- One of four equal posts that carry a 170 g scanning lidar above a deck.
- Lower end: stands on a 1.6 mm deck and takes an M3 x 8 screw from below.
- Upper end: bears a chassis 4 mm thick, held by an M3 x 10 screw from above.
- Between them, the lidar's motor hangs 22 mm below the chassis and its leads loop down to 28 mm. They must stay off the deck.
- The chassis may sit at most 45 mm above the deck.
- Worst load: a sideways knock of 50 N on the lidar, 4 mm above the posts' tops, shared by all four.
- Damp air; 40 posts a year.

The leads need 28 mm and the ceiling is 45 mm. A length of 36 mm leaves more than 7 mm under the loop.

The post is round aluminium bar, 6061-T6, 6 mm in diameter: sawn, faced, drilled and tapped from both ends. Each post takes 12.5 N. If it bends as a cantilever, the moment is 12.5 N x 40 mm = 0.5 N m. Where the M3 thread hollows it out, that gives 25 MPa, about a tenth of the alloy's yield strength.

The lower screw enters 8 - 1.6 = 6.4 mm and the upper one 10 - 4 = 6 mm. Threads 8 mm deep take both without bottoming, and the drilled holes run to 10 mm to give the tap room. The two ends are alike, so the post can't be fitted upside down. A 0.3 mm chamfer removes the sharp edges.

The part in CadQuery (millimetres):

```python
"""Lidar post."""

import cadquery as cq

POST_D, POST_L, POST_THREAD, POST_DRILLED, POST_CHAMFER = 6, 36, 8, 10, 0.3

post = cq.Workplane("XY").circle(POST_D / 2).extrude(POST_L).edges("%CIRCLE").chamfer(POST_CHAMFER)
for end in ("<Z", ">Z"):
    post = post.faces(end).workplane(origin=(0, 0, 0)).hole(3, POST_THREAD)  # M3
    post = post.faces(end).workplane(origin=(0, 0, 0)).hole(2.5, POST_DRILLED)

result = post
```
